On the outside of an underwater arm's shoulder, four countersunk M4 heads hold the shoulder drive, and a flat cover should shield them from knocks and grit; 20 a year. With the shoulder's pitch axis as zero, x towards the jaws and z up, the heads are 9 mm across and sit at ±7.8 mm both ways, and the flat face has M3 threads, 5.8 mm deep, at (26, 10) and (−18, 10). That face ends below at z −21 and in front at a slanting edge from (30, 15) to (56, −21); the cover works in sea water, turns with the shoulder and may stand out by up to 10 mm.

A flat cover without load is quickest as a laser-cut blank, here of 3 mm 6061-T6. It is tumbled to break the edges, then anodised against sea water.

The four heads reach 7.8 + 4.5 = 12.3 mm from the axis. The plate spans z −21 to 15 and x −23 to 56, so it covers them all. Its front and lower edges follow the face's own edges, so no step is left there to catch on things. The lower rear corner is cut off at a slant and rounded by 6 mm.

The two M3 holes are countersunk 1.7 mm deep, and the screws sit flush in the 3 mm plate. The holes lie 5 mm from the upper edge, which leaves 1.6 mm beside the heads.

The model, in build123d:

```python
"""Side plate, laid flat: x is the shoulder's x and y its z. The outer face, with the countersinks, is at z = 0, and z runs in towards the shoulder."""

from collections import namedtuple
from build123d import *

SIDE_PLATE = [(30, 15, 2), (-23, 15, 2), (-23, -6, 6), (-6, -21, 6), (56, -21, 2)]
SIDE_PLATE_SCREWS, SIDE_PLATE_THICK = [(26, 10), (-18, 10)], 3
CLEAR = {2: 2.2, 2.5: 2.7, 3: 3.4, 4: 4.5, 5: 5.5, 6: 6.6}
SUNK_HEAD = 2.24  # ISO 10642, times the thread


def corners(profile):
    """A half section as (diameter, height) points; a third number chamfers that corner."""
    out = []
    for k, (d, z, *size) in enumerate(profile):
        for other in (profile[k - 1], profile[(k + 1) % len(profile)]) if size else ():
            step = Vector((other[0] - d) / 2, other[1] - z).normalized() * size[0]
            out.append((round(d + 2 * step.X, 4), round(z + step.Y, 4)))
        if not size:
            out.append((d, z))
    return out


def spun(profile, on=Plane.XY):
    """The body that a half section sweeps about the normal of a plane."""
    half = Face(Wire.make_polygon([on.from_local_coords((d / 2, 0, z)) for d, z in corners(profile)]))
    return Solid.revolve(half, 360, Axis(on.origin, on.z_dir))


def outline(points, grow=0.0):
    """A face from (x, y, corner radius) points."""
    with BuildSketch() as sketch:
        Polygon(*[p[:2] for p in points], align=None)
        for x, y, radius in points:
            if radius:
                fillet(sketch.vertices().sort_by_distance((x, y, 0))[0], radius)
        if grow:
            offset(amount=grow, kind=Kind.INTERSECTION)
    return sketch.sketch


Drilling = namedtuple("Drilling", "at along d depth thread pitch thread_depth sink reamed flat")


def hole(on, x, y, z, d, depth, sink=0.0, reamed=False, flat=False):
    return Drilling(on.from_local_coords((x, y, z)), -on.z_dir, d, depth, 0, 0, 0, sink, reamed, flat)


def sunk(on, x, y, z, size, depth):
    return hole(on, x, y, z, CLEAR[size], depth, sink=SUNK_HEAD * size)


def drill(holes, lofted=False):
    """Takes holes out of the part that is being built; in a lofted face they are spline bodies too."""
    for h in holes:
        profile = [(0, 0), (0, -h.depth), (h.d, -h.depth)]
        mouth = h.thread or h.d
        if h.thread:
            profile += [(h.d, -h.thread_depth), (h.thread, -h.thread_depth)]
        if h.sink:
            profile += [(mouth, (mouth - h.sink) / 2), (h.sink, 0), (h.sink, 1), (0, 1)]
            profile.remove((0, 0))
        else:
            profile += [(mouth, 0)]
        bore = spun(profile, Plane(h.at, z_dir=-h.along))
        add(bore.transform_geometry(Matrix()) if lofted else bore, mode=Mode.SUBTRACT)


def downward(x=0.0, y=0.0, z=0.0):
    return Plane((x, y, z), x_dir=(1, 0, 0), z_dir=(0, 0, -1))


def side_plate_holes():
    return [sunk(downward(), x, -z, 0, 3, SIDE_PLATE_THICK) for x, z in SIDE_PLATE_SCREWS]


with BuildPart() as plate:
    extrude(outline(SIDE_PLATE), SIDE_PLATE_THICK, dir=(0, 0, 1))
    drill(side_plate_holes())

result = plate.part
```
